The operator's console of a machine tool has a painted steel apron across its front, 90 mm high, and the end of an M4 fixing screw shows in it, flush with the surface. The hole lies 72 mm from the apron's left-hand end and 48 mm above its lower edge; the front is flat from 4 mm inside that end. Design a trim piece that hides the hole for good, carries no load, and bears being brushed by hands and sleeves in a workshop. Sixty a year are enough.

Nothing pulls on this piece, so a flat plate bonded to the paint will do, and screws of its own would only add more holes to hide.

I cut it by laser from 2 mm 5052 aluminium sheet, which needs no tool at sixty a year. It is stiff enough to stay flat on its adhesive. A 10 µm anodised layer keeps it from marking sleeves and from dulling under hands.

The plate is 120 x 42 mm. Placed with its middle 68 mm from the apron's end, it covers the hole with room to spare on every side, and its edge stays 4 mm clear of where the apron starts to bend. The 42 mm height leaves painted steel showing above and below. Corners of 2 mm radius don't catch cloth. A square rim still would, and scratch hands too: it stands 2 mm proud, and the laser leaves it sharp. So the plate is deburred, and its front edge broken by 0.3 mm all round, before it is anodised.

CAD program (CadQuery, mm):

```python
"""Short apron plate.

The origin is the middle of its glued back, 68 from the apron's left-hand end and 48 above its lower edge; z points out of the apron.
"""

import cadquery as cq

SHEET = 2  # thickness of the plate
EDGE_BREAK = 0.3  # chamfer round the front, made after deburring and before anodising

w = 120
h = 42
t = SHEET

result = (
    cq.Workplane("XY")
    .box(w, h, t, centered=(True, True, False))
    .edges("|Z")
    .fillet(2)
    .faces(">Z")
    .edges()
    .chamfer(EDGE_BREAK)
)
```
